- Dark window over a small status display in the middle of a robot's light band. The display should be readable when lit and hidden when off.
- It fills the opening of a decorative ring, 2 mm thick, that is glued to the same flat face.
- The opening is 82.5 mm long, bounded above and below by arcs: 34.5 mm high in the middle, 16.5 mm at the ends, with corners of 4.25 mm radius.
- Behind it, in the middle, the face has a cut-out of 56 × 14 mm for the display. The face is as high as the light band, 26 mm, so in the middle the opening reaches past it above and below.
- No load beyond a finger or a cleaning cloth; indoors.
- Needed: 2,000 a year.

A flat piece with a curved outline and no other features needs no mould. I laser-cut it from smoked acrylic sheet: the tint hides the display when it is dark, and the laser leaves a clean, glossy edge.

The outline follows the ring's opening with 0.25 mm of play all round, so it measures 82 × 34 mm and drops in without forcing. That leaves 13 mm beyond the display's cut-out at each end and 6 mm of the face above and below it, enough for glue out of sight. In the middle the window overhangs the face by 4 mm at top and bottom; no glue belongs on those edges, as nothing lies behind them. At 3 mm it stands 1 mm proud of the ring, so the edge of the window is seen as a step and small differences in height between the two pieces do not show.

The part in CadQuery (millimetres):

```python
"""Buckle window."""

import cadquery as cq

WALL = 3
BUCKLE_GLASS = (41, 8, 17)


def lozenge(half, end, middle):
    """The buckle's outline: two arcs between short upright ends."""
    return (
        cq.Workplane("XY")
        .moveTo(-half, -end)
        .threePointArc((0, -middle), (half, -end))
        .lineTo(half, end)
        .threePointArc((0, middle), (-half, end))
        .close()
    )


window = lozenge(*BUCKLE_GLASS).extrude(WALL).edges("|Z").fillet(4)

result = window
```
